The face panel of a dryer is screwed on near its top; its foot needs holding without tools. Design the catch for that foot. Two per machine, 150 mm either side of the centre: 300 a year.

Take the panel's lower front edge as datum.
- The panel is polypropylene, 9.5 mm thick and 654 mm long, and its top leans back 10° from upright. It may warm by 30 K and grows downward.
- Behind it stands an upright polypropylene dam. Its front face is 12.6 mm behind the datum, its top 14.4 mm above. The catch is fixed to that face.
- The panel is lowered into place leaning out a further 3°, then tipped back.
- A pull on the door's lock can bring 30 N outward on one catch.
- Clear the open door, whose lower edge hangs 21 mm above the datum and 21 mm forward.

The place is wet, with traces of dilute acid.

What is wanted is a hook that stops the foot moving outward but leaves it free to slide down as it grows. I cut it from 9.5 mm polypropylene sheet, which welds to the dam. The whole shape is a flat outline, so the laser finishes it.

- **Room below:** 4 mm under the foot. The panel grows 654 × 0.00015 × 30 = 2.9 mm.
- **Lip:** 0.5 mm in front of the panel. Its straight part ends 8 mm above the foot. Leaning out 3°, the panel comes forward 8 × tan 3° = 0.42 mm there, so it still enters.
- **Lead-in:** the top 4 mm of the lip slopes away by 3.5 mm to guide the foot in.
- **Section:** lip and arm are both 12 mm thick. 30 N at the top of the straight part acts 18 mm from the arm's middle: 540 N mm / (9.5 × 12² / 6) = 2.4 MPa, low for polypropylene even over years.

The lip's front is 12.5 mm from the panel's face, well clear of the door.

The model, in build123d:

```python
"""Panel catch."""

import functools
import math
from build123d import *

PANEL = 9.5  # 3/8 in polypropylene
TILT = 10
MOUTH_AT = (0, 125, 898)
FACE = Pos(*MOUTH_AT) * Rot(90 - TILT, 0, 0)
OUT = Vector(0, -math.cos(math.radians(TILT)), math.sin(math.radians(TILT)))
UP = Vector(0, OUT.Z, -OUT.Y)
DAM_Y = 56
FACE_BOTTOM = -470
CATCH_PLAY = 0.5
CATCH_ROOM = 4
CATCH_GRIP = 8
CATCH_LEAD = 4
CATCH_WALL = 12


def on_face(u, v, w):
    return (FACE * Pos(u, v, w)).position


def side_view(v, w):
    return on_face(0, v, w).Y, on_face(0, v, w).Z


def level_at(v, y):
    """The height, at depth y, of the plane that stands square to the face at v."""
    return MOUTH_AT[2] + (v - (y - MOUTH_AT[1]) * UP.Y) / UP.Z


def outline(points, plane=Plane.XY):
    """A closed outline; a third number rounds that corner."""
    flat = [p[:2] for p in points]
    clockwise = sum(a[0] * b[1] - b[0] * a[1] for a, b in zip(flat, flat[1:] + flat[:1])) < 0
    with BuildSketch(plane) as sketch:
        Polygon(*(flat[::-1] if clockwise else flat), align=None)
        for p in points:
            if len(p) > 2 and p[2]:
                fillet(sketch.vertices().sort_by_distance((p[0], p[1], 0))[0], p[2])
    return sketch.sketch


@functools.cache
def make_panel_catch():
    """Drawn in the side view, round the face panel's foot: x runs to the rear and y up. The datum, the panel's lower front edge, lies at x = 43.4, y = 435.1."""
    floor, tip, front = FACE_BOTTOM - CATCH_ROOM, FACE_BOTTOM + CATCH_GRIP + CATCH_LEAD, CATCH_PLAY + CATCH_WALL
    hook = [(floor, CATCH_PLAY, 1.5), (tip - CATCH_LEAD, CATCH_PLAY, 0), (tip, CATCH_LEAD, 0), (tip, front, 2), (floor - CATCH_WALL, front, 6)]
    root = [(DAM_Y, level_at(v, DAM_Y)) for v in (floor - CATCH_WALL, floor)]
    with BuildPart() as part:
        extrude(outline([(*side_view(v, w), r) for v, w, r in hook] + root), amount=PANEL / 2, both=True)
    return part.part


result = make_panel_catch()
```
